This part carries the text plate and date unit of a self-inking stamp, and turns over between pad and paper. Datum: the axle's centre, with x along the axle and z toward the print.

- Text plate: 85 x 55 x 2.4 mm, stuck on, printing face at z = 9.
- Axle: 4 mm. Each end is loaded with up to 50 N at x = ±47.6; the plate must print evenly.
- Turning pins: 3 mm, one at each end, reaching 2.5 mm inward from side plates at x = ±43.9. They push the part round, moving radially between 7 and 27.3 mm from the axle. It must be level at 24.5 mm (pad) and 26.5 mm (paper), and bear knocks at each end of the turn. It is lowered over the pins.
- Date unit: its printing end is 26.9 mm wide, and the type needs 10.7 mm in y to swing. Behind that end, from z = 0 to 4.3, the unit is 37.6 mm long in x and 17.4 mm wide in y, but so wide only over its middle 24.3 mm; its ends are 6.8 mm wide, which leaves room beside them at the screws. It hangs on 2.2 x 9.5 mm tapping screws at (16.6, 7.6) and (-16.6, -7.6), through lugs 2 mm thick with upper faces at z = -3.7, against 2 mm thick O-rings.
- Nothing beyond 33 mm from the axle.
- 60,000 a year.

Platen, bearings and pin guides have to stay true to each other, so they are one ABS moulding, with a slide coring each end. The platen is 2 mm thick and ribbed below. A rim 0.5 mm high locates the text plate, and a 27.5 x 11.5 mm window lets the date through.

For an even print the axle bears only out to x = 24, near the quarter points of the plate. Further out the bore flares by 1 degree, so that the loaded axle can bow without touching.

Each end is a hollow dome, 2 mm thick, deep enough to hold the pin's slot. The farthest corner is about 32 mm from the axle. The slot is 3.4 mm wide near the axle, for an easy turn, and 3.15 mm from 21 mm outward, where the die must be level. It is open at the rim, to drop over the pin. Ribs of 2.2 mm beside it take the knocks, and its inner end is round so that no crack starts there.

Two bosses end 1.6 mm above the lugs and squeeze the O-rings, so that the screws can level the date.

The part in FreeCAD (millimetres):

```python
"""Die holder."""

from math import radians, tan

import FreeCAD as App
import Part
from FreeCAD import Vector

DRAFT, PLAY = 0.6, 0.2
SIDES = (1, -1)
TEXT_W, TEXT_D, TEXT_T = 85, 55, 2.4  # standard 85 x 55 text plate: 2.3 stamp rubber on 0.1 adhesive film
DATE_D, SOFT_R = 11.5, 2  # the window lets the type swing
FACE = 9
AXLE_D = 4
BEARING_X = 24  # the axle bears on the die holder only this far out, so that the whole plate prints evenly
PIN_D = 3
PIN_L = 2.5
PIN_PLAY = 0.15
TURN_PLAY, LEVEL_R = 0.4, 21  # the pin runs easily in the die holder while it turns, and closely from LEVEL_R out, on pad and paper
PLATEN_W, PLATEN_D, PLATEN_T, DOME_X, DOME_R, SKIRT = 87.5, 57, 2, 55.5, 36.1, (1.4, -5)
RIM_H = 0.5  # locates the text plate
SLOT_WALL = 2.2  # the ribs beside each turning pin bear the knocks that spin the die and stop it
PLATEN_TOP = FACE - TEXT_T
PLATEN_Z = PLATEN_TOP - PLATEN_T
POST_X = 15
POST_T = 3.8
RIB_Y = (9.6, 18)
LUG_Z = -3.7
SCREW_X = 16.6
SCREW_Y = 7.6
RING_H = 1.6
FLANGE_T = 1.2
DRUMS, WHEEL_GAP = {"day": 3.1, "month": 7.4, "year": 8.2}, 0.1
DAY, MONTH, YEAR = (FLANGE_T + drum + WHEEL_GAP for drum in DRUMS.values())
STACK = 2 * DAY + MONTH + YEAR - WHEEL_GAP

X, Y, Z = Vector(1, 0, 0), Vector(0, 1, 0), Vector(0, 0, 1)


def pair(shape, normal=X):
    """A feature and its mirror image."""
    return shape.fuse(shape.mirror(Vector(0, 0, 0), normal))


def grown(height):
    return height * tan(radians(DRAFT))


def plate(width, depth, height, z, radius=0):
    """A plate centred on the Z axis, its upright edges rounded."""
    box = Part.makeBox(width, depth, height, Vector(-width / 2, -depth / 2, z))
    if not radius:
        return box
    upright = [e for e in box.Edges if abs(e.tangentAt(e.FirstParameter).z) > 0.9]
    return box.makeFillet(radius, upright)


def bar(outline):
    """A bar as long as the platen, from its (y, z) outline."""
    points = [Vector(-PLATEN_W / 2, y, z) for y, z in outline]
    return Part.Face(Part.makePolygon(points + points[:1])).extrude(Vector(PLATEN_W, 0, 0))


def dome_room():
    """The hollow in one end of the die holder, round the axle's tube and the two ribs between which the turning pin runs."""
    half, depth = PLATEN_W / 2, 25
    wide, tube = PLATEN_D / 2 - PLATEN_T - 0.3, AXLE_D / 2 + 1.5
    close, easy = (PIN_D + PIN_PLAY) / 2, (PIN_D + TURN_PLAY) / 2
    root = -tube - 0.3
    draft = grown(depth)

    def slot_outline(x, inset):
        c, e, z = close - inset, easy - inset, root - easy
        right = [(c, -35), (c, -LEVEL_R), (e, 2 - LEVEL_R), (e, z)]
        left = [(-e, z), (-e, 2 - LEVEL_R), (-c, -LEVEL_R), (-c, -35), (c, -35)]
        # ends round, so that no crack starts there
        arc = Part.Arc(Vector(x, e, z), Vector(x, 0, z + e), Vector(x, -e, z))
        return Part.Wire([
            Part.makePolygon([Vector(x, *p) for p in right]),
            arc.toShape(),
            Part.makePolygon([Vector(x, *p) for p in left]),
        ])

    slot = Part.makeLoft([slot_outline(half, 0), slot_outline(half - depth, draft)], True, True)

    def block(w, bottom, top, growth):
        """A block 2 w wide at the end of the die holder, larger by growth all round at its inner end."""
        wedge = Part.makeWedge(
            -w - growth, half - depth, bottom - growth, bottom, -w,
            w + growth, half, top + growth, top, w,
        )
        return wedge.rotated(Vector(0, 0, 0), Z, -90)

    # the tube and its ribs grow thicker inwards
    core = Part.makeCone(tube + draft, tube, depth, Vector(half - depth, 0, 0), X)
    upper = block(0.6, 0, 40, draft)
    lower = block(easy + SLOT_WALL, -40, 0, draft)

    # open at the rim, to drop over the pin
    rim_x = half - PIN_L - 0.5
    rim = Part.makeBox(DOME_X - rim_x, 6, DOME_R, Vector(rim_x, -3, -DOME_R))
    limits = Part.makeSphere(DOME_R - PLATEN_T, Vector(DOME_X, 0, PLATEN_Z)).fuse(rim)

    room = block(wide, -35, PLATEN_Z, -draft).cut(lower).cut(upper).cut(core)
    room = room.fuse(slot).common(limits)

    bore_r = (AXLE_D + PLAY) / 2
    bore_x = POST_X + POST_T
    bore = Part.makeCylinder(bore_r, BEARING_X - bore_x, Vector(bore_x, 0, 0), X)
    # flares, to let the axle bow
    flare_l = half - BEARING_X
    flare = Part.makeCone(
        bore_r, bore_r + flare_l * tan(radians(1)), flare_l, Vector(BEARING_X, 0, 0), X
    )
    return room.fuse(bore.fuse(flare))


half = PLATEN_W / 2

holder = plate(PLATEN_W, PLATEN_D + 1, PLATEN_T, PLATEN_Z)

left, right = Vector(-half, 0, SKIRT[1]), Vector(half, 0, SKIRT[1])
skirt = Part.Face(Part.Wire([
    Part.Arc(left, Vector(0, 0, SKIRT[0]), right).toShape(),
    Part.makePolygon([right, Vector(half, 0, PLATEN_Z), Vector(-half, 0, PLATEN_Z), left]),
])).extrude(Vector(0, 31, 0))
inner = PLATEN_D / 2 - PLATEN_T
wall = bar([(inner - 0.3, PLATEN_Z), (inner - 0.1, -6), (30, -6), (30, PLATEN_Z)])
holder = holder.fuse(pair(wall.common(skirt), Y))

dome = Part.makeSphere(DOME_R, Vector(DOME_X, 0, PLATEN_Z), Z, -90, 0, 360)
holder = holder.fuse(pair(dome))

inset = (PLATEN_Z - SKIRT[0]) * tan(radians(1))
rib = Part.makeWedge(
    -28 + inset, SKIRT[0], -0.6 + inset, -0.6, -28,
    28 - inset, PLATEN_Z, 0.6 - inset, 0.6, 28,
).rotated(Vector(0, 0, 0), X, 90)
ribs = [rib.translated(Vector(0, s * y, 0)) for y in RIB_Y for s in SIDES]
holder = holder.multiFuse(ribs)

y = PLATEN_D / 2 - grown(40)
envelope = bar([
    (-y, PLATEN_TOP - 40),
    (y, PLATEN_TOP - 40),
    (PLATEN_D / 2, PLATEN_TOP),
    (-PLATEN_D / 2, PLATEN_TOP),
])
holder = holder.common(envelope).cut(pair(dome_room()))

text_plate = plate(TEXT_W + PLAY, TEXT_D + PLAY, RIM_H, PLATEN_TOP, SOFT_R)
rim = plate(PLATEN_W, PLATEN_D, RIM_H, PLATEN_TOP).cut(text_plate)
holder = holder.fuse(rim)

# window for the date
window = plate(STACK + 0.6, DATE_D, PLATEN_T, PLATEN_Z, 1)
holder = holder.cut(window)

lug_h = PLATEN_Z - LUG_Z - RING_H
for s in SIDES:
    lug = Part.makeCone(
        2.8 - lug_h * tan(radians(1)), 2.8, lug_h, Vector(s * SCREW_X, s * SCREW_Y, PLATEN_Z - lug_h)
    )
    screw = Part.makeCylinder(1.7 / 2, PLATEN_Z - LUG_Z, Vector(s * SCREW_X, s * SCREW_Y, LUG_Z))
    holder = holder.fuse(lug).cut(screw)

result = holder.removeSplitter()
Part.show(result)
```
